For motion capture, a 14 mm reflective ball with a 3 mm stud, 6 mm long, must stand on the back of each hand of a robot, ten hands a year. The hand is a nylon core under 2.4 mm of soft silicone; from the silicone's surface, a 7 mm hole passes the skin and a 6.2 mm hole continues in the core to a depth of 12 mm. The ball mustn't wobble with the skin, and the hole's edge should be hidden; visitors shake the hand.

The skin is soft, so the ball has to be carried by the core. A 6 mm stem, 10 mm long, passes through the skin and sits about 7.5 mm deep in the core. It leaves 0.1 mm all round for epoxy and has a tapered tip to find the hole.

Above the skin the foot widens to a 26 mm disc. That covers the 7 mm hole generously. The disc slopes up to 5 mm in the middle, and the upper edge of its rim is rounded to a radius of 3 mm, so that a visitor's fingers can slide over it. With a sharp edge, the rim would be an upright 2 mm step, which catches them; with the radius, only 0.3 mm stays upright.

The ball's stud is glued into a 3.2 mm hole, 6.5 mm deep from the top. This hole runs slightly into the stem, which still has 1.4 mm of wall there. PA12 printed from powder bonds well enough with epoxy for this light load, and it is painted dark.

The part in build123d (millimetres):

```python
"""Marker foot."""

import math
from build123d import *

X, Y, Z = Vector(1, 0, 0), Vector(0, 1, 0), Vector(0, 0, 1)
GLUE = 0.2  # gap that epoxy fills in a printed piece


def at(point, way=Z, across=None):
    """A place on a face: its z looks out of the material along way, its x along across."""
    way = Vector(way).normalized()
    across = across or (Y if abs(way.X) > 0.9 else X)
    return Plane(point, x_dir=across - way * across.dot(way), z_dir=way).location


def outline(points, radius=0):
    """A face through corners (u, v) or (u, v, radius)."""
    corners, edges, ends = [Vector(p[0], p[1]) for p in points], [], []
    for k, corner in enumerate(corners):
        r = points[k][2] if len(points[k]) > 2 else radius
        back, on = (corners[k - 1] - corner).normalized(), (corners[(k + 1) % len(corners)] - corner).normalized()
        half = math.acos(max(-1, min(1, back.dot(on)))) / 2
        run = r / math.tan(half)
        ends.append((corner + back * run, corner + on * run))
        if run > 1e-6:
            edges.append(Edge.make_three_point_arc(ends[k][0], corner + (back + on).normalized() * (r / math.sin(half) - r), ends[k][1]))
    edges += [Edge.make_line(a[1], b[0]) for a, b in zip(ends, ends[1:] + ends[:1]) if (a[1] - b[0]).length > 1e-6]
    return Face(Wire(edges))


def turned(points, place=Location()):
    """A profile of (radius, z) turned about the z of a place."""
    return place * Solid.revolve(Plane.XZ * outline(points), 360, Axis.Z)


def rod(place, d, start, end):
    """A cylinder along the z of a place."""
    return place * Pos(0, 0, min(start, end)) * Solid.make_cylinder(d / 2, abs(end - start))


def cut(*shapes):
    add(shapes, mode=Mode.SUBTRACT)


def holes(places, d, depth):
    cut(*[rod(place, d, -depth, 0) for place in places])


with BuildPart() as foot:
    add(turned([(0, -10), (2.6, -10), (3, -9), (3, 0), (13, 0), (13, 2, 3), (8, 5), (0, 5)]))  # the rim is rounded, so that fingers slide over it
    holes([at((0, 0, 5))], 3 + GLUE, 6.5)

result = foot.part
```
